Foot of a whip antenna on the flat top of a robot's metal hull. It clamps the whip and keeps water from the feed point.

With z = 0 on the hull, all on one axis:
- An earthed brass flange, 9.95 mm across, z = 0 to 1.2.
- An insulating ring, 9.95 mm across, to 2.8.
- The whip's live metal collar, 9.95 mm across, to 4.0, then its neck, 4.95 mm across, to 10.
- M2 threads in the hull, 10 mm to either side of the axis.
- O-rings of 1 mm cord, one of 10 mm bore on the hull and one of 5 mm bore round the neck.

The three pieces must be held tight, centred and insulated. The whip is often bent right over. IP67, sun and mud. 200 a year.

This part touches both the live collar and the earthed flange, so it can't be metal. Acetal insulates, takes up little water and mills cleanly. Plain acetal chalks and cracks in the sun, so it must be a black, UV-stabilised grade; the bores and outline are cut from below in one setting, then the top.

- **Clamp:** the 10 mm bore is 3.95 mm deep for a stack of 4.0. The two screws squeeze the stack by 0.05 mm as they draw the base down, so the whip can't rattle.
- **Bending:** the collar is held in that bore and the neck in a 5 mm guide 2.3 mm long, so a bent whip loads the base and not the contact below.
- **Seals:** a 12.8 mm recess at the hull and a 7.6 mm one above the collar, each 0.75 mm deep, squeeze the 1 mm cords by a quarter.
- **Outline:** 30 × 16 × 7 mm, enough for screws 20 mm apart and 1.6 mm of wall beside the larger O-ring.

The model, in build123d:

```python
"""Antenna base."""

from build123d import *

LEAD_IN = 0.4
BASE_L = 30
BASE_W = 16
BASE_H = 7
BASE_R = 2
BASE_PITCH = 20
CARTRIDGE_FLANGE_T = 1.2
NECK_BORE = 5
ROOT_BORE = 10
WHIP_SEAT_T = 1.6
RING_SEAT = 0.75
FERRULE_AT = CARTRIDGE_FLANGE_T + WHIP_SEAT_T
FERRULE_COLLAR_T = 1.2
NIP = 0.05  # the stack is this much taller than its bore, so the screws clamp it
GLAND_W = 1.3
CLEARANCE = {2: 2.4, 2.5: 2.9, 3: 3.4, 4: 4.5, 5: 5.5}
UP = (Align.CENTER, Align.CENTER, Align.MIN)
COLLAR_TOP = FERRULE_AT + FERRULE_COLLAR_T
BASE_BORES = [(ROOT_BORE + 2 * GLAND_W + 0.2, RING_SEAT), (ROOT_BORE, COLLAR_TOP - NIP), (NECK_BORE + 2 * GLAND_W, COLLAR_TOP - NIP + RING_SEAT), (NECK_BORE, BASE_H)]

with BuildPart() as part:
    with BuildSketch():
        RectangleRounded(BASE_L, BASE_W, BASE_R)
    extrude(amount=BASE_H)
    chamfer(part.faces().sort_by(Axis.Z)[-1].edges(), LEAD_IN)
    for d, depth in BASE_BORES:
        Cylinder(d / 2, depth, align=UP, mode=Mode.SUBTRACT)
    with GridLocations(BASE_PITCH, 0, 2, 1):
        Hole(CLEARANCE[2] / 2)

result = part.part
```
